This is the rotating top of a drone's outrunner motor, joining magnet ring, shaft and propeller. Measured down from the propeller's seat, the magnet ring, 86.5 mm outside and 1 mm thick, ends at 12 mm and is bonded in. The shaft is 8 mm and is pressed in; a bearing shim of 11 mm outside diameter touches the part at 12 mm. A fixed post of 23 mm diameter rises to 12.5 mm below the seat. The propeller is held by two M4 screws 24 mm apart, which reach 7 mm below the seat. The motor turns at up to 4,700 rpm with 3 N m at peak, outdoors and wet, and its windings need air. Each aircraft has eight, which makes 800 a year.

What matters at 4,700 rpm is that ring and shaft share one axis. I turn the ring seat and shaft bore in one chucking from aluminium 6061-T6, then mill the windows.

The shaft bore is 7.97 mm for a press fit and 12 mm long, down to the shim. Its lower end is an 11 mm hub that touches the bearing's shim but clears the fixed post. The ring sits in a bonded seat 3 mm deep, 86.53 mm in diameter, inside an 89 mm rim.

The propeller stands on a 33 mm boss, 8 mm thick, which gives its two M4 screws their full 7 mm. Torque passes from the rim through the disc to these screws, about 125 N each at peak, so the shaft's press fit need not carry it.

The disc is only 2 mm thick and has six windows between 6 mm spokes, which save mass, let air through and let water out. Bell, ring and shaft are balanced together to G6.3, with putty under the top.

The model, in OpenSCAD:

```openscad
/* Motor bell. With its shaft and magnet ring in, it is balanced to ISO 21940 G6.3 with epoxy putty under its top.

z points up to the propeller, whose seat is at z = 62: a depth of 12 below the seat is z = 50. */

$fn = 192;
eps = 0.01;

MOTOR_D = 89;
RETAINER = 0.03;
RING_D = 86.5;
RING_Z = [25, 50];
BELL_Z = [47, 59];
BELL_DISC = 2;
SEAT_Z = 62;
SEAT_D = 33;
BELL_HUB = 11;
WINDOW_R = [20, 38];
PROP_HOLES = 24;
BELL_BORE = 7.97;

module rod(d, z0, z1) {
    translate([0, 0, z0]) cylinder(d = d, h = z1 - z0);
}

module holes(d, spots, z0, z1) {
    for (spot = spots) translate(spot) rod(d, z0, z1);
}

module windows(count, spoke) {
    offset(r = 3.5) offset(delta = -3.5)
        difference() {
            circle(WINDOW_R[1]);
            circle(WINDOW_R[0]);
            for (i = [0 : count - 1])
                rotate(i * 360 / count)
                    translate([0, -spoke / 2]) square([2 * WINDOW_R[1], spoke]);
        }
}

r = MOTOR_D / 2;
low = BELL_Z[0];
top = BELL_Z[1];
seat = (RING_D + RETAINER) / 2;
bore = BELL_BORE / 2;

difference() {
    rotate_extrude()
        polygon([
            [bore, RING_Z[1]],
            [BELL_HUB / 2, RING_Z[1]],
            [BELL_HUB / 2, top - 5],
            [SEAT_D / 2, top - 5],
            [SEAT_D / 2, top - BELL_DISC],
            [seat - 0.8, top - BELL_DISC],
            [seat - 0.8, RING_Z[1]],
            [seat, RING_Z[1]],
            [seat, low],
            [r, low],
            [r, top - 1.5],
            [r - 1.5, top],
            [SEAT_D / 2, top],
            [SEAT_D / 2, SEAT_Z],
            [bore, SEAT_Z]
        ]);

    translate([0, 0, top - BELL_DISC - eps])
        linear_extrude(BELL_DISC + 2 * eps) windows(6, 6);

    holes(4, [[0, -PROP_HOLES / 2, 0], [0, PROP_HOLES / 2, 0]], top - 5 - eps, SEAT_Z + eps);
}
```
